This ring is the output end of a walking robot's 114 mm joint drive. It holds the output bearing and carries the whole drive on the robot's frame. Depths count from the face that lies on the frame; angles start at the first frame screw.

- Frame: 78 mm bore, 2 mm available for centring; six M5 screws on a 92 mm circle, reaching 11 to 12 mm in. Some frames enclose the drive in a 114.4 mm bore.
- Bearing: 50 × 80 × 13 mm, outer ring from depth 3 to 16. A shim of about 0.2 mm, chosen to fit, clamps it between the lip and the gear ring's pilot.
- A 73 mm hub turns in the middle and passes out through the front.
- Gear ring: its flange lands at depth 17.5, and its 79.96 mm pilot reaches 1.3 mm further in. Six M4 screws on 107 mm, from 30°, reach 7.5 mm past the flange. Two 3 × 10 mm dowels at 0° and 180° on that circle are pressed 4 mm into this part and stand 6 mm proud, in radial slots in the flange.
- Peak torque from gear ring to frame: 100 N m.
- Seven per robot, 70 a year, so each gram counts seven times.

Everything here is concentric, so I turn it from 6061 bar and bore the bearing seat from behind. The seat is 79.99 mm, a light press, and runs on to the rear face, where the same bore centres the gear ring.

A 3 mm lip with a 74 mm bore stops the bearing and leaves 0.5 mm round the hub. In front, a 77.96 mm nose, 2 mm high, centres the drive in its frame.

The M5 and M4 threads go right through the 17.5 mm body, so no tap has to stop at a floor. The dowel holes are 2.98 mm for a press fit. At 100 N m each dowel carries about 100 / 0.107 = 930 N, or 78 MPa on 3 × 4 mm of aluminium.

The rim is 17 mm thick, more than the load needs. Twelve 12 mm pockets, 14.5 mm deep from behind, take out about 53 g. They leave 2.5 mm walls beside the seat and the outside, and a 3 mm front.

The part in CadQuery (millimetres):

```python
"""Large front housing."""

import cadquery as cq

LEAD = 0.5  # lead-in chamfer of seats and spigots
SLIP = 0.04  # taken off a spigot that is pushed in by hand
TIGHT, SEAT_TIGHT = 0.02, 0.01  # interference of a press fit, and of the bearing's seat

# waist, hip roll, hip pitch, knee
od, lip_depth, lip_bore = 114, 3, 74
nose_d, nose_up = 78, 2
front = 17.5
roller_od = 80
tie, tie_circle, ties = 4, 107, 6
mount, mount_circle, mounts = 5, 92, 6

GEAR_DOWEL, GEAR_DOWEL_IN = (3, 10), 4  # two take the ring gear's torque; how far they go into the front housing
HOUSING_POCKETS = (12, 97, 12, 14.5)

r, seat, lip = od / 2 - SLIP / 2, (roller_od - SEAT_TIGHT) / 2, lip_bore / 2
nose = (nose_d - SLIP) / 2
rear = -front  # lands on the gear ring's flange, so that the M4 screws press straight through both rims
seat_lead = 0.3

housing = (
    cq.Workplane("XZ")
    .polyline([
        (lip, nose_up),
        (nose - LEAD, nose_up),
        (nose, nose_up - LEAD),
        (nose, 0),
        (r - LEAD, 0),
        (r, -LEAD),
        (r, rear),
        (seat + seat_lead, rear),
        (seat, rear + seat_lead),
        (seat, -lip_depth),
        (lip, -lip_depth),
    ])
    .close()
    .revolve(360, (0, 0, 0), (0, 1, 0))
)

# threads at their major diameter
housing = (
    housing.faces("<Z").workplane(origin=(0, 0, rear))
    .polarArray(tie_circle / 2, 180 / ties, 360, ties)
    .hole(tie)
)
housing = (
    housing.faces("<Z").workplane(origin=(0, 0, rear))
    .polarArray(mount_circle / 2, 0, 360, mounts)
    .hole(mount)
)

dowel_d, dowel_lead = GEAR_DOWEL[0] - TIGHT, 0.3
housing = (
    housing.faces("<Z").workplane(origin=(0, 0, rear))
    .polarArray(tie_circle / 2, 0, 360, 2)
    .cskHole(dowel_d, dowel_d + 2 * dowel_lead, 90, depth=GEAR_DOWEL_IN + 1)
)

d, circle, count, depth = HOUSING_POCKETS
housing = (
    housing.faces("<Z").workplane(origin=(0, 0, rear))
    .polarArray(circle / 2, 180 / count, 360, count)
    .hole(d, depth)
)

result = housing
```
